This piece is the magnet and pointer of a dry compass, read at its ends against a degree ring with a bore of 26.6 mm radius and lines at a pitch of 0.47 mm. From the turning axis, its hub has a 4.2 mm stem that passes through it and a 6 mm shoulder that seats on its upper face; the whole swinging group should weigh about 1 g, to spare a fine pivot point. It is used in northern mid-latitudes, where the earth's field pulls the north end down, under glass but in air that can be damp, and 1,500 are made a year.

It must hold magnetism and stay flat, so it is spring steel strip, 0.5 mm thick. Laser cutting suits the outline, tumbling takes off the burr, and 5 µm of nickel keeps off rust, with a bake afterwards against hydrogen embrittlement.

At 50 mm long it leaves 1.6 mm to the ring at each end. The middle is 6.4 mm wide, which leaves 1 mm of steel beside the 4.4 mm hole. From there it narrows with flanks hollowed by 0.4 mm. Volume is about 71 mm³, so it weighs 0.56 g, just over half of the group's allowance.

The north tip is 0.9 mm wide and the south tip 1.1. The extra weight works against the dip, and the needle is stoned level after magnetising. Stoning cuts through the nickel, so the bare spot then gets a touch of clear lacquer against rust. Both tips are round, so they don't burn or catch, but each spans about two divisions and has to be read at its crown.

The tips differ by only 0.2 mm, too little to show the user which end is north, and a bearing read at the wrong one is 180 degrees out. So after the bake and before magnetising, the arm with the 0.9 mm tip gets a band of red lacquer across its upper face, 5 mm long and about midway between hole and tip, and that end is then magnetised as north. A 1 mm slot tells the arms apart at the bench, as only the north tip goes into it. The band weighs under 1 mg, which the stoning evens out with the rest.

CAD program (FreeCAD, mm):

```python
"""Needle."""

from math import asin, cos, sin

import FreeCAD as App
import Part
from FreeCAD import Vector

SEAT_PLAY = 0.1
NEEDLE_L = 50
NEEDLE_W = 6.4
NEEDLE_T = 0.5
NEEDLE_TIP = 0.9  # north; a band of red lacquer marks this arm
NEEDLE_HOLLOW = 0.4
SOUTH_TIP = 1.1  # its extra weight balances the field's dip; it is stoned level after magnetising
HUB_STEM_D = 4.2


def taper(big, small, hollow):
    """Two circles on X, each (place, radius), joined by hollow flanks."""
    (x0, r0), (x1, r1) = big, small
    lean = asin((r0 - r1) / (x1 - x0))
    (ax, ay), (bx, by) = [(x + r * sin(lean), r * cos(lean)) for x, r in (big, small)]
    mx = (ax + bx) / 2 - hollow * sin(lean)
    my = (ay + by) / 2 - hollow * cos(lean)
    arcs = [
        Part.Arc(Vector(ax, ay, 0), Vector(mx, my, 0), Vector(bx, by, 0)),
        Part.Arc(Vector(bx, by, 0), Vector(x1 + r1, 0, 0), Vector(bx, -by, 0)),
        Part.Arc(Vector(bx, -by, 0), Vector(mx, -my, 0), Vector(ax, -ay, 0)),
        Part.Arc(Vector(ax, -ay, 0), Vector(x0 - r0, 0, 0), Vector(ax, ay, 0)),
    ]
    return Part.Face(Part.Wire([arc.toShape() for arc in arcs]))


north, south = [
    taper((0, NEEDLE_W / 2), ((NEEDLE_L - tip) / 2, tip / 2), NEEDLE_HOLLOW).extrude(
        Vector(0, 0, NEEDLE_T)
    )
    for tip in (NEEDLE_TIP, SOUTH_TIP)
]
north.rotate(Vector(0, 0, 0), Vector(0, 0, 1), 180)

hole = Part.makeCylinder(HUB_STEM_D / 2 + SEAT_PLAY, NEEDLE_T + 2, Vector(0, 0, -1))
needle = south.fuse(north).removeSplitter().cut(hole)

result = needle
Part.show(result)
```
